We need the front of a solvent pump cabinet, 864 wide and 805 high. Measure x from its left edge and z from the floor.

- Door opening: 202 × 628, centred at x 132, z 463. Panel opening: 550 × 576, centred at x 532, z 489. A 2 mm jamb is welded behind each.
- Deck and side walls, 2 mm thick, meet it edge to edge 28 behind the front face.
- A partition meets its back at x 244 to 246, floors from z 104 up.
- Foot brackets fill the lower corners, from 2 to 110 in from each side edge, at z 45.
- Two door hinges use M4 clinch nuts (5.4 holes) at x 18, 14, 18, with z 255, 277, 299 and again 615, 637, 659.
- The lower edge clears the floor by 26.

It passes up to 800 N from above into the front feet. It meets solvent vapour and wiping, and stays in view. 60 a year.

The shell has to close the cabinet, frame two openings and look clean without paint, which solvent would attack. I use 2 mm 304 sheet, laser cut and folded, then passivated after welding.

Both sides and the top fold back 28 with an inside radius of 2. The long visible edges are then bends. The two top corners stay open after folding, with a 4 × 4 notch in the front face and a seam behind it; they are welded shut and ground. The joints to deck and walls lie on flat faces, where they can be ground flush. The folds also stiffen the narrow borders: 28 above the openings and 31 left of the door.

Only 24 remains between door and panel. The two jambs and the partition back that strip.

The openings have 2 mm corner radii. All holes are cut in the flat, so the hinges line up with the door opening. Below, an arch rises to 101 between two legs. Each leg is 140 wide at its foot, enough to hide the bracket behind it, which ends at 110.

CAD program (build123d, mm):

```python
"""Front shell."""

from build123d import *

MODULE_W = 864
DECK_Z, ARCH_Z, SKIRT_Z = 805, 101, 26
SHEET = 2
RETURN = 28  # depth of the folded sides and top
WELD_GAP = 0.15
FRONT_LEG = 140
LEG_RAKE = 56
DOOR_AT, DOOR_W, DOOR_H = (132, 463), 202, 628
PANEL_AT, PANEL_W, PANEL_H = (532, 489), 550, 576
HINGE_X = 32
HINGE_Z = (277, 637)
FRAME_LEAF_HOLES = [(-14, -22), (-18, 0), (-14, 22)]
CUT = Mode.SUBTRACT
X, Y, Z = Vector(1, 0, 0), Vector(0, 1, 0), Vector(0, 0, 1)


def outline(*corners):
    """A closed sketch through (x, y) or (x, y, radius); a negative radius is a chamfer."""
    with BuildSketch() as sketch:
        Polygon(*[corner[:2] for corner in corners], align=None)
        for x, y, radius in [corner for corner in corners if len(corner) == 3]:
            vertex = sketch.vertices().sort_by_distance((x, y, 0))[0]
            fillet(vertex, radius) if radius > 0 else chamfer(vertex, -radius)
    return sketch.sketch


def folded(line, t):
    """The section of a sheet that lies left of the line, bent with an inside radius of t."""
    points = [Vector(*p) for p in line]
    lefts = [Z.cross(b - a).normalized() for a, b in zip(points, points[1:])]
    near, far = [], []
    for point, before, after in zip(points, [lefts[0], *lefts], [*lefts, lefts[-1]]):
        across = point + (before + after) * (t / (1 + before.dot(after)))
        turn = round(before.cross(after).Z, 6)
        near.append((point.X, point.Y, 2 * t if turn > 0 else t)[:3 if turn else 2])
        far.append((across.X, across.Y, t if turn > 0 else 2 * t)[:3 if turn else 2])
    return outline(*near, *far[::-1])


def prism(plane, sketch, start, end, mode=Mode.ADD):
    extrude(plane.offset(start) * sketch, amount=end - start, dir=plane.z_dir, mode=mode)


def pad(w, h, z0, z1, r=0, at=((0, 0),), mode=Mode.ADD):
    with BuildSketch(Plane.XY.offset(z0)) as sketch, Locations(*at):
        RectangleRounded(w, h, r) if r else Rectangle(w, h)
    extrude(sketch.sketch, amount=z1 - z0, mode=mode)


def shifted(places, by):
    return [(x + by[0], y + by[1]) for x, y in places]


def on(at, z=Z, x=None):
    """A place: origin, the way of the piece's z, and of its x."""
    return Location(Plane(at, x_dir=(Y if abs(z.X) > 0.9 else X) if x is None else x, z_dir=z))


def rear(at, y):
    return on((at[0], y, at[1]), Y, -X)


def tray(w, d, h, t):
    """A sheet with four edges folded up; the corners are left open for the weld."""
    with BuildPart() as part:
        for plane, across, along in ((Plane.XZ, w / 2, d / 2), (Plane.YZ, d / 2, w / 2)):
            prism(plane, folded([(-across, h), (-across, 0), (across, 0), (across, h)], t), 2 * t - along, along - 2 * t)
        pad(t, d - 2 * (t + WELD_GAP), 2 * t, h, at=[(side * (w - t) / 2, 0) for side in (-1, 1)])
        pad(w - 2 * (t + WELD_GAP), t, 2 * t, h, at=[(0, side * (d - t) / 2) for side in (-1, 1)])
    return part.part


def arch(span, leg):
    """What is cut out of a skirt between its two legs."""
    return outline((leg, SKIRT_Z), (span - leg, SKIRT_Z), (span - leg - LEG_RAKE, ARCH_Z, 3), (leg + LEG_RAKE, ARCH_Z, 3))


FRAME_HINGE_HOLES = [p for z in HINGE_Z for p in shifted(FRAME_LEAF_HOLES, (HINGE_X, z))]


def end_wall():
    """The front before its openings are cut: its sides and top are folded in, and butt welded to the walls and the deck."""
    with BuildPart() as part:
        with Locations(rear((MODULE_W / 2, 0), 0)):
            add(tray(MODULE_W, 2 * DECK_Z, RETURN, SHEET))
        split(bisect_by=Plane.XY.offset(SKIRT_Z))
    return part.part


with BuildPart() as part:
    add(end_wall())
    with BuildSketch(Plane.XZ):
        add(arch(MODULE_W, FRONT_LEG))
        with Locations(DOOR_AT):
            RectangleRounded(DOOR_W, DOOR_H, SHEET)
        with Locations(PANEL_AT):
            RectangleRounded(PANEL_W, PANEL_H, SHEET)
        with Locations(*FRAME_HINGE_HOLES):
            Circle(5.4 / 2)  # M4 clinch nuts
    extrude(amount=-SHEET, mode=CUT)

result = part.part
```
